A robot's gripper pinches cloth between two fingers. Both are the same part, turned half round; 80 are needed a year.

Datum: the gripper's axis, at the top of the sliding jaw. x runs across the jaw's travel, z toward the cloth.

- The jaw has an upright lug from x = 11 to 24 mm, up to z = 10 mm. The finger goes on its outer face, away from the other finger.
- Two 3.4 mm holes pass through the lug at x = 14.5 and 20.5, z = 6.5 mm.
- A rubber pad, 15 × 22 × 5 mm, is glued on, centred on x = 0, with its end at z = 104 mm.
- The finger slides in a cover's opening, which reaches 24.6 mm either side of the axis up to z = 12 and narrows evenly to 11 mm at z = 42. Under the cover, up to z = 3, it slides in a plate's slot from x = 10.5 to 24.5 mm.
- Force at the pad: 64 N, pushing the fingers apart.
- It touches clean clothes, so no rust and no snags.

Rust would mark the cloth and paint would wear off on it, so the finger is bare stainless steel 304. It is flat, 6 mm thick, and cut by laser in one outline.

That outline has to bring the pad from the lug, 17.5 mm off the axis, back to the middle. Its outer edge slants inward with the cover's opening and keeps about 1 mm from it, but only 0.5 mm at the opening's mouth. Above the opening the blade narrows to the pad's 15 mm at the tip.

The pad's force peels the finger off its lug. About the heel, two M3 screws hold 64 × 93 / 6.5 = 920 N, or 460 N each. Their threads are in the finger, so no nut or head stands on the outside.

Bending is worst across those threads, where 7 of 13 mm remain: 64 × 86.5 / 42 mm³ = 130 MPa, against a yield of about 210. Rounded corners and tumbling take away what could catch a thread.

The part in CadQuery (millimetres):

```python
"""Finger. x is the brief's; y runs toward the cloth from 8 mm below the brief's datum, and z from the outer face toward the other finger."""

import cadquery as cq

TOOL = 300  # flange to finger tips
BODY_END = 196
RACK_HIGH = 8
RACK_BACK = 24
RACK_LUG = (13, 8, 18)
FINGER, FINGER_PAD = 6, (15, 22, 5)

RACK_AT = BODY_END - RACK_HIGH
LUG_FRONT = RACK_BACK - RACK_LUG[0]
FINGER_SCREWS = [(x, RACK_LUG[2] - 3.5) for x in (LUG_FRONT + 3.5, RACK_BACK - 3.5)]
FINGER_THREADS = 3  # M3, right through

long, tip, knee = TOOL - RACK_AT, FINGER_PAD[0] / 2, RACK_LUG[2] + 1
# corners (x, y, radius)
shape = [
    (RACK_BACK, RACK_HIGH, 0),
    (RACK_BACK, knee, 6),
    (tip + 3, 48, 20),
    (tip, long, 4),
    (-tip, long, 4),
    (-tip, 27, 4),
    (LUG_FRONT, knee, 3),
    (LUG_FRONT, RACK_HIGH, 0),
]

result = cq.Workplane("XY").polyline([(x, y) for x, y, _ in shape]).close().extrude(FINGER)
for x, y, radius in shape:
    if radius:
        result = result.edges(cq.NearestToPointSelector((x, y, FINGER / 2))).fillet(radius)

result = (
    result.faces(">Z")
    .workplane(origin=(0, 0, 0))
    .pushPoints(FINGER_SCREWS)
    .hole(FINGER_THREADS)
)
```
